One prong of a welding robot's wrist fork holds a belt drive that must be shut off from spatter and grinding dust. Design its cover; 300 are needed a year.

- Datum: the wrist's bend axis on the prong's rim face; x runs back along the fork, z up.
- The rim follows a line drawn tight round these circles: radius 55 at (0, 0), 28 at (348, 10), 32 at (345, 78) and 300 at (268, -193), with a hollow of radius 50 at (275, -43).
- M4 threads, 9.4 mm deep, at (-47, -6), (150, -13), (304, 8), (368.5, 45), (295, 100) and (90, 67.5).
- Pulleys of 33 mm turn at (0, 0) and (313, 67). Pulleys and shaft ends stand up to 15.5 mm out of the rim.
- The cover may brush against workpieces, and comes off for belt changes.

Hot spatter and knocks rule out a thin plastic lid, and the curved outline with a deep rim would need welding in sheet. I cast the cover in A356 in sand, whose pattern is cheap enough for 300 a year.

It is a shallow pan, 23 mm high with a 4 mm wall. That leaves 19 mm inside, 3.5 mm more than the pulleys need. The sides lean in by 4°, so the pattern draws easily, and the outer edge is rounded to 6 mm so that it slides off a workpiece.

Each of the six screws has a boss that merges with the wall. The M4 x 16 heads sit 15 mm deep in 8 mm counterbores, out of the spatter, with 8 mm of metal under them and 8 mm of screw in the prong.

Only the joint face and the holes are milled. The rest is painted as cast. The joint gets liquid gasket, renewed at each belt change, as the screws stand up to 208 mm apart and fine dust would creep in between them.

CAD program (build123d, mm):

```python
"""Far cover, the mirror image of the one on the near prong. z = 0 is the joint face and z points out of the prong; y points down, against the brief's z."""

import math
from functools import cache
from typing import NamedTuple
from build123d import *

STOCK = 2.5
DRAFT = 1.5
THREAD = {3: 0.5, 4: 0.7, 5: 0.8, 6: 1, 8: 1.25, 10: 1.5, 12: 1.75}
TAP_DRILL = {3: 2.5, 4: 3.3, 5: 4.2, 6: 5, 8: 6.8, 10: 8.5, 12: 10.2}
CLEAR = {3: 3.4, 4: 4.5, 5: 5.5, 6: 6.6, 8: 9, 10: 11, 12: 13.5}
SINK = {3: 6.5, 4: 8, 5: 10, 6: 11, 8: 15, 10: 18, 12: 20}


def up(z, x=0, y=0):
    return Plane((x, y, z), (1, 0, 0), (0, 0, 1))


def down(z, x=0, y=0):
    return Plane((x, y, z), (1, 0, 0), (0, 0, -1))


def far(y, x=0, z=0):
    return Plane((x, y, z), (1, 0, 0), (0, 1, 0))


def near(y, x=0, z=0):
    return Plane((x, y, z), (1, 0, 0), (0, -1, 0))


def flip(at):
    return Plane(at.origin, at.x_dir, -at.z_dir)


def lean(height, angle=DRAFT):
    return height * math.tan(math.radians(angle))


class Holes(NamedTuple):
    """Holes that go in at a face. how: drill (through), blind (ends in the drill's point), sink (flat bottom), tap, ream, ream blind (down to the point), tap through, ream through."""
    at: Plane
    spots: list
    d: float
    depth: float
    how: str = "drill"
    fine: float = 0

    def pitch(self):
        return self.fine or THREAD.get(self.d, 1.5)

    def core(self):
        return self.d - self.fine if self.fine else TAP_DRILL[self.d]

    def on(self, place):
        return self._replace(at=Plane(place.location.inverse() * self.at.location))

    def from_behind(self):
        return self._replace(at=flip(self.at.offset(-self.depth)), spots=[(x, -y) for x, y in self.spots])

    def drilled(self):
        return self.depth + (2 * self.pitch() if self.how == "tap" else 2)


class Land(NamedTuple):
    """A machined flat, w by h, with the cutter's corners."""
    at: Plane
    w: float
    h: float
    over: float = STOCK
    r: float = 0


class Bolts(NamedTuple):
    """Screws across a joint face, heads on the side of its normal; grip: from that face to the heads."""
    at: Plane
    spots: list
    m: int
    length: float
    grip: float
    kind: str = "ISO4762"

    def on(self, place):
        return self._replace(at=Plane(place.location.inverse() * self.at.location))

    def tapped(self, through=0):
        depth = through or self.length - self.grip + 2 * THREAD[self.m]
        return Holes(self.at, self.spots, self.m, depth, "tap through" if through else "tap")

    def clear(self):
        return Holes(self.at.offset(self.grip), self.spots, CLEAR[self.m], self.grip)

    def sunk(self, depth):
        return Holes(self.at.offset(self.grip + depth), self.spots, SINK[self.m], depth, "sink")

    def places(self):
        return [self.at.location * Pos(x, y, self.grip) for x, y in self.spots]


PRONG = [(0, 0, 55), (275, -43, -50), (348, 10, 28), (345, 78, 32), (268, -193, 300)]  # circles that the outline wraps
PRONG_OUT = 82
COVER_OUT = 105
COVER_WALL = 4
COVER_SPOTS = [(-47, -6), (150, -13), (304, 8), (368.5, 45), (295, 100), (90, 67.5)]
COVER_BOSS = 12
NEAR_COVER_BOLTS = Bolts(near(-PRONG_OUT), COVER_SPOTS, 4, 16, 8)
FAR_COVER_BOLTS = Bolts(far(PRONG_OUT), [(x, -z) for x, z in COVER_SPOTS], 4, 16, 8)


def broken(profile):
    """A profile's corners; a third number at a corner is its chamfer."""
    points = []
    for before, corner, after in zip([profile[-1], *profile], profile, [*profile[1:], profile[0]]):
        if len(corner) == 2:
            points.append(corner)
            continue
        for other in (before, after):
            part = corner[2] / math.dist(corner[:2], other[:2])
            points.append((corner[0] + part * (other[0] - corner[0]), corner[1] + part * (other[1] - corner[1])))
    return points


def spin(profile, at=Plane.XY, mode=Mode.ADD, rounds=()):
    """Revolves (radius, height) corners about the plane's normal; rounds: (corner, radius)."""
    with BuildSketch() as half:
        Polygon(*broken(profile), align=None)
        for k, r in rounds:
            fillet(half.vertices().sort_by_distance((*profile[k][:2], 0))[0], r)
    revolve(Plane(at.origin, at.x_dir, -at.y_dir) * half.sketch, Axis(at.origin, at.z_dir), mode=mode)


def boss(at, d, h, taper=0.0, mode=Mode.ADD, edge=0):
    spin([(0, 0), (d / 2, 0), (d / 2 - lean(abs(h), taper), h), (0, h)], at, mode, [(2, edge)] if edge else ())


def prism(at, face, h, taper=0.0, mode=Mode.ADD):
    extrude(at * face, h, dir=at.z_dir, taper=taper, mode=mode)


def oblong(w, h, r=0):
    with BuildSketch() as outline:
        RectangleRounded(w, h, r) if r else Rectangle(w, h)
    return outline.sketch


def wrap(circles, grow=0.0):
    """The arcs (start, middle, end) of an outline drawn tight round circles (x, y, r), anticlockwise; r < 0 is a hollow."""
    turns = [math.atan2(b[1] - a[1], b[0] - a[0]) + math.acos((b[2] - a[2]) / math.dist(a[:2], b[:2])) for a, b in zip(circles, [*circles[1:], circles[0]])]
    arcs = []
    for (x, y, r), start, end in zip(circles, [turns[-1], *turns], turns):
        sweep = (end - start) % math.tau if r > 0 else -((start - end) % math.tau)
        arcs.append([(x - (r + grow) * math.cos(start + k * sweep), y - (r + grow) * math.sin(start + k * sweep)) for k in (0, 0.5, 1)])
    return arcs


def band(circles, grow=0.0):
    arcs = wrap(circles, grow)
    with BuildSketch() as outline:
        with BuildLine():
            for arc, following in zip(arcs, [*arcs[1:], arcs[0]]):
                ThreePointArc(*arc)
                Line(arc[2], following[0])
        make_face()
    return outline.sketch


def drill(*sets):
    for holes in sets:
        r, deep = holes.d / 2, -holes.depth
        profile = [(0, 0), (r, 0), (r, deep), (0, deep)]
        if holes.how in ("tap", "ream"):
            core = holes.core() / 2 if holes.how == "tap" else r - 0.1
            profile[3:] = [(core, deep), (core, -holes.drilled()), (0, -holes.drilled() - lean(core, 20))]
        if holes.how.endswith("blind"):
            profile[3] = (0, deep - lean(r, 31))
        with BuildPart() as tool:
            spin(profile)
        add([holes.at.location * Pos(x, y) * tool.part for x, y in holes.spots], mode=Mode.SUBTRACT)


def machine(*cuts):
    for cut in cuts:
        if isinstance(cut, Land):
            prism(cut.at, oblong(cut.w, cut.h, cut.r), cut.over + 3, mode=Mode.SUBTRACT)
            continue
        r, top = cut.d / 2, cut.over + 3 * (not cut.depth)
        mouth = [(r, -cut.lead), (r + cut.lead, 0)] if cut.lead else []
        spin([(0, -cut.depth), (r, -cut.depth), *mouth, *([(r + cut.lead, top)] if top or not mouth else []), (0, top)], cut.at, Mode.SUBTRACT)


def cast(skin, *rooms):
    add(skin)
    for room in rooms:
        add(room, mode=Mode.SUBTRACT)


def pan(outline, h, wall, taper, spots, boss_d):
    """A cast cover, open at z = 0, with a boss for each screw: its outside and its hollow."""
    with BuildPart() as hollow:
        prism(up(-STOCK - 1), band(outline, lean(STOCK + 1, taper) - wall), h + STOCK + 1 - wall, taper)
        fillet(hollow.faces().sort_by(Axis.Z)[-1].edges(), 3)
        for x, y in spots:
            boss(down(h, x, y), boss_d + 3, h + STOCK + 2, 3, Mode.SUBTRACT)
    with BuildPart() as cover:
        prism(up(-STOCK), band(outline, lean(STOCK, taper)), h + STOCK, taper)
        fillet(cover.faces().sort_by(Axis.Z)[-1].edges(), 6)
    return cover.part, hollow.part


COVER_H = COVER_OUT - PRONG_OUT


@cache
def cover_cast(side):
    """side: 1 for the near cover, -1 for its mirror image."""
    if side < 0:
        return [shape.mirror(Plane.XZ) for shape in cover_cast(1)]
    return pan(PRONG, COVER_H, COVER_WALL, 4, COVER_SPOTS, COVER_BOSS - 1)


def cover_cuts(side):
    bolts = NEAR_COVER_BOLTS if side > 0 else FAR_COVER_BOLTS
    own = bolts.on(bolts.at)
    return Land(down(0, 161, 28 * side), 444, 180), own.clear(), own.sunk(COVER_H - own.grip)


def side_cover(side):
    land, *holes = cover_cuts(side)
    with BuildPart() as cover:
        cast(*cover_cast(side))
        machine(land)
        drill(*holes)
    return cover.part


@cache
def make_far_cover():
    return side_cover(-1)


result = make_far_cover()
```
